The jaw of a hand clamp needs a facing that presses on a steel punch tang without marking it, and that still grips when the tang is made up of several short segments of slightly different thickness. The jaw is 150 mm long and has a channel 10 mm wide and 1.6 mm deep, open at both ends. With the jaw closed, the channel's floor stands 3.6 mm from a nominal tang, and springs elsewhere in the clamp let the jaw back off by about 0.3 mm. The grip is 1.8 kN in all. Tangs vary by 0.1 mm either way, come up from below, often leaning a little, and are oily.

Steel on steel would touch only the thickest segment, so the facing has to yield a little. Polyurethane does that and stands up to oil. The grade is 85 Shore A, because 95 Shore A yields too little for the worst mix of segments, as shown below. The mean pressure is low: 1,800 N over a flat 7 x 150 mm is 1.7 MPa.

The strip is 4.2 mm thick, 0.6 mm more than the closed gap. The clamp's springs take about 0.3 mm of that and the strip about 0.3 mm, so a tang 0.1 mm thin over its whole length is still gripped. It fills the 10 mm channel and stands 2.6 mm out of it, which keeps the steel jaw off the tang.

The grade is set by a thin segment among thick ones, which can differ by 0.2 mm. A strip of 95 Shore A yields only about 0.1 mm, and the thin one stays about 0.1 mm clear. 85 Shore A is about a third as stiff and yields about 0.3 mm at the same grip, so the thin segment is still squeezed by 0.3 - 0.2 = 0.1 mm, at about a third of the others' pressure. The thickness follows from that: 3.6 + 0.3 + 0.3 = 4.2 mm, so that the clamp's springs still back off by 0.3 mm and the grip is kept.

The lower front edge is bevelled, 1 mm deep over 3 mm of height, so that a leaning tang slides past and does not peel the strip off. One constant section means it can be extruded and simply cut to 150 mm, and the flat back gives a full face for bonding.

The part in build123d (millimetres):

```python
"""Pressure strip."""

from build123d import *

LENGTH = 150
STRIP_W = 10
STRIP_T = 4.2  # closed gap 3.6, springs 0.3, and 0.3 that polyurethane of 85 Shore A yields
STRIP_LEAD_T, STRIP_LEAD_W = 1, 3  # bevel that leads a leaning tang in


def strip_section():
    z = STRIP_W / 2
    return [(0, -z), (STRIP_T - STRIP_LEAD_T, -z), (STRIP_T, STRIP_LEAD_W - z), (STRIP_T, z), (0, z)]


with BuildPart() as strip:
    with BuildSketch(Plane.YZ):
        Polygon(*strip_section(), align=None)
    extrude(amount=LENGTH / 2, both=True)

result = strip.part
```
